Under each of a gel tank's two terminal shelves is a small room with a soldered joint at 100 V. Please design what closes it from below.

Measure x from the tank's middle, y from the shelf's middle and z from the bench. The shelf's underside is at z = 28.5, with its outline from x = 59.6, where the tank's wall runs on down, to 76.1 and y = ±20.6. The room's opening runs from x = 60 to 74.1 and y = ±18.6, and narrows upward by 1 degree a side. A boss ends flush with the underside at x = 67, y = -8, with a pilot hole for a 2.2 mm tapping screw. The terminal's stud hangs down to z = 34.

The second shelf is a mirror image, with its boss at y = +8, and one design must serve both. Drops of buffer that creep in must get out again. Service staff open it to replace a wire. Quantity: 6,000 a year.

A flat plate, 1.5 mm thick, follows the shelf's outline and keeps fingers off the joint. It is moulded in ABS, with the gate on the underside, where nothing touches it.

One screw is enough because a lip locates the plate. The lip rises 2 mm into the room, is about 1.2 mm thick and has 0.3 mm of play at the opening. The plate's top stays 5.5 mm below the stud.

Mirrored shelves would normally need two versions. Here the plate is symmetrical about y = 0 and has a 2.5 mm hole at both y = -8 and y = +8. On either shelf one hole takes the screw, and the other lets the drops out.

The part in FreeCAD (millimetres):

```python
"""Terminal cover. Closes a shelf from below; its middle line is y = 0."""

import math
import FreeCAD as App
import Part
from FreeCAD import Vector

WALL = 2
DRAFT = 1
SLOPE = math.tan(math.radians(DRAFT))
PLAY = 0.3  # on each side of the lip, in the room's opening
TANK_X = 60
TANK_Y = 89
TANK_H = 49
SHELF_X, SHELF_Y, SHELF_Z = 76.5, 47, 28.5
SHELF_MIDDLE = (SHELF_Y + TANK_Y) / 2
COVER_T, COVER_LIP = 1.5, 1.2
COVER_X, COVER_HOLE_Y = 67, 8  # of the cover's two holes, one takes its screw and the other drains it
CLEAR_D = 2.5


def pad(x0, x1, y0, y1, z, r):
    """A level rectangle with round corners."""
    centres = [(x1 - r, y1 - r), (x0 + r, y1 - r), (x0 + r, y0 + r), (x1 - r, y0 + r)]
    arcs = [
        Part.makeCircle(r, Vector(x, y, z), Vector(0, 0, 1), 90 * i, 90 * (i + 1))
        for i, (x, y) in enumerate(centres)
    ]
    edges = []
    for i, arc in enumerate(arcs):
        following = arcs[(i + 1) % 4]
        edges += [arc, Part.makeLine(arc.Vertexes[-1].Point, following.Vertexes[0].Point)]
    return Part.Wire(edges)


def drafted(outline, z, to):
    """An extrusion from z that narrows toward the level to."""
    x0, x1, y0, y1, r = outline
    d = abs(to - z) * SLOPE
    near = pad(x0, x1, y0, y1, z, r)
    far = pad(x0 + d, x1 - d, y0 + d, y1 - d, to, r - d)
    return Part.makeLoft([near, far], True, True)


def terminal_room(inset):
    edge = WALL + (TANK_H - SHELF_Z) * SLOPE + inset
    return TANK_X + inset, SHELF_X - edge, SHELF_Y + edge, TANK_Y - edge, 2 - inset


lean = (TANK_H - SHELF_Z) * SLOPE
plate = (TANK_X - lean + 0.1, SHELF_X - lean, SHELF_Y + lean, TANK_Y - lean, 0.6)
cover = drafted(plate, SHELF_Z, SHELF_Z - COVER_T)
cover = cover.fuse(drafted(terminal_room(PLAY), SHELF_Z, SHELF_Z + WALL))
cover = cover.cut(drafted(terminal_room(PLAY + COVER_LIP), SHELF_Z + WALL, SHELF_Z))
for y in (SHELF_MIDDLE - COVER_HOLE_Y, SHELF_MIDDLE + COVER_HOLE_Y):
    cover = cover.cut(Part.makeCylinder(CLEAR_D / 2, 10, Vector(COVER_X, y, SHELF_Z - 5)))

result = cover.removeSplitter().translated(Vector(0, -SHELF_MIDDLE, 0))
Part.show(result)
```
